A wheeled food machine stands on a welded base frame, 1,400 mm long and 700 mm wide outside. This piece is the long member at the back, used once at the bottom and once at the top, so 400 are needed a year. At each end it meets a 30 mm square end member at a right angle, flush outside. Measured from one outer end, 30 mm square posts stand on its centre line at 15, 925 and 1,385 mm, and the castors' centres are at 80 and 1,320 mm. Allow for half the loaded machine, 105 kg, at mid-span between the castors. The frame is wiped down daily, and crumbs must not collect in open ends.

The rail must carry 105 kg over 1,240 mm and close its own ends. I take 304 stainless square tube, 30 × 30 × 2 mm, which matches the posts and stands daily wiping.

Alone, with the load at mid-span, it sees 1,030 N × 1,240 mm / 4 = 319 N m. Over a section modulus of 1,865 mm³ that is 171 MPa, below the 210 MPa or so at which 304 yields. The posts and the second rail lower this in the finished frame.

Both ends are sawn at 45°, so the tube is 1,400 mm long outside, 1,340 mm inside and 1,370 mm on its centre line. The mitre meets the end member face to face and leaves no open tube end. There are no holes: everything fixed to this rail is welded to it, and saw cuts are the only work.

The part in FreeCAD (millimetres):

```python
"""Rear rail. The origin is at mid-length on the centre line, 700 mm from either outer end; the long outer side faces -y."""

import FreeCAD as App
import Part
from FreeCAD import Vector

LENGTH = 1400
TUBE, WALL, TUBE_R = 30, 2, 3
length = LENGTH - TUBE
size = TUBE
mitres = (1, 1)


def rounded_bar(bar_length, width, radius):
    bar = Part.makeBox(bar_length, width, width,
                       Vector(-bar_length / 2, -width / 2, -width / 2))
    long_edges = [e for e in bar.Edges if e.Length > width + 1]
    return bar.makeFillet(radius, long_edges)


a, b = [m * size / 2 for m in mitres]
bore = rounded_bar(length + 2 * size, size - 2 * WALL, TUBE_R - WALL)
tube = rounded_bar(length + 2 * size, size, TUBE_R).cut(bore)

outline = Part.makePolygon([
    Vector(-length / 2 - 2 * a, -size, -size),
    Vector(length / 2 + 2 * b, -size, -size),
    Vector(length / 2 - 2 * b, size, -size),
    Vector(2 * a - length / 2, size, -size),
    Vector(-length / 2 - 2 * a, -size, -size),
])
envelope = Part.Face(outline).extrude(Vector(0, 0, 2 * size))

result = tube.common(envelope)
Part.show(result)
```
